A charging socket sunk in the underside of a pool cleaner's sealed pod needs a cover that the owner pulls out for each charge and cannot lose. With the middle of the socket's well as datum, the well is 17 mm across at the surface, tapers by 0.6 degrees a side, and is free for 5.2 mm of depth before the socket's face; a blind hole, 3.7 mm wide and 14 mm deep, lies 7 mm across and 45 mm along from it, and 12 mm of height is free under the surface. Chlorinated water at 3 m presses on the cover with 0.03 MPa; 50,000 are needed a year.

Cover, seal and tether can be one piece if it is soft, so the cap is pressed in silicone, which stands pool water and repeated bending.

The plug is 17.2 mm across at its root, with a bead of nearly 18 mm about 3 mm up. In the 17 mm well the bead is squeezed by some 0.4 mm a side. The plug is hollow with a 1.8 mm wall, so it gives enough to go in by thumb. It is 4.8 mm long and stops 0.4 mm short of the socket. At depth the water pushes it home with about 7 N.

A rim that stands out 2 mm all round the plug rests on the surface. From it a strap 7 mm wide runs to the blind hole, where a glued peg, 3.4 mm across and 6 mm long, holds the cap while the plug is out. A tab on the other side gives the fingers a hold. Rim, strap and tab are 1.5 mm thick, well within the free height.

Squeeze alone doesn't keep the cap from being lost. A peg tapering from 4 mm is at most 0.3 mm wider than its hole, and in silicone with a modulus of about 2.5 MPa a pull of some 5 N thins it by that much, so a tug on the tab can draw it out. The peg is therefore straight, leaves up to 0.15 mm a side for glue, and is fixed in the hole with neutral-cure silicone adhesive. Its 64 mm² of side hold some 32 N at a bond strength of only 0.5 MPa.

The model, in FreeCAD:

```python
"""Port cap."""

import math

import FreeCAD as App
import Part
from FreeCAD import Vector

PEG_D = 3.4  # leaves room for glue in its 3.7 mm hole
BOARD_HOLES = [(-37, -26), (37, -26), (0, -51)]
PORT_AT = (-44, 19)
PORT_WELL = 17


def outline(*corners):
    """A polygon; a third number rounds that corner."""
    points = [Vector(corner[0], 0, corner[1]) for corner in corners]
    bends = []  # where each corner is entered, passed and left
    for i, corner in enumerate(corners):
        p = points[i]
        if len(corner) < 3:
            bends.append((p, None, p))
            continue
        radius = corner[2]
        back = (points[i - 1] - p).normalize()
        ahead = (points[(i + 1) % len(points)] - p).normalize()
        half = back.getAngle(ahead) / 2
        start = p + back * (radius / math.tan(half))
        middle = p + (back + ahead).normalize() * (radius / math.sin(half) - radius)
        end = p + ahead * (radius / math.tan(half))
        bends.append((start, middle, end))
    edges = []
    for (start, middle, end), following in zip(bends, bends[1:] + bends[:1]):
        if middle is not None:
            edges.append(Part.Arc(start, middle, end).toShape())
        edges.append(Part.LineSegment(end, following[0]).toShape())
    return Part.Face(Part.Wire(edges))


def turned(*corners):
    """A profile of radii and heights, turned about Z."""
    return outline(*corners).revolve(Vector(0, 0, 0), Vector(0, 0, 1), 360)


def tab(x, y, width, thickness):
    """A flat strip from the origin to a round end centred on (x, y), below the surface."""
    end = Vector(x, y, 0)
    tip = Vector(x, y, 0).normalize() * (width / 2)
    side = Vector(-tip.y, tip.x, 0)
    wire = Part.Wire([
        Part.LineSegment(side * -1, end - side).toShape(),
        Part.Arc(end - side, end + tip, end + side).toShape(),
        Part.LineSegment(end + side, side).toShape(),
        Part.LineSegment(side, side * -1).toShape(),
    ])
    return Part.Face(wire).extrude(Vector(0, 0, -thickness))


def make_port_cap():
    """A hollow plug with a sealing bead and a pull tab, tethered by a peg glued into the blind hole. Z points into the well, from the surface."""
    plug = PORT_WELL / 2 + 0.1
    dx, dy = BOARD_HOLES[0][0] - PORT_AT[0], BOARD_HOLES[0][1] - PORT_AT[1]
    flange = Part.makeCylinder(plug + 2, 1.5, Vector(0, 0, -1.5))
    flange = flange.multiFuse([tab(dx, dy, 7, 1.5), tab(6, 12, 9, 1.5)]).removeSplitter()
    ring = turned((plug - 1.8, 0), (plug, 0), (plug, 2.2), (plug + 0.35, 3, 0.6), (plug - 0.7, 4.8), (plug - 1.8, 4.8))
    peg = Part.makeCylinder(PEG_D / 2, 6, Vector(dx, dy, 0))
    return flange.multiFuse([ring, peg]).removeSplitter()


result = make_port_cap()
Part.show(result)
```
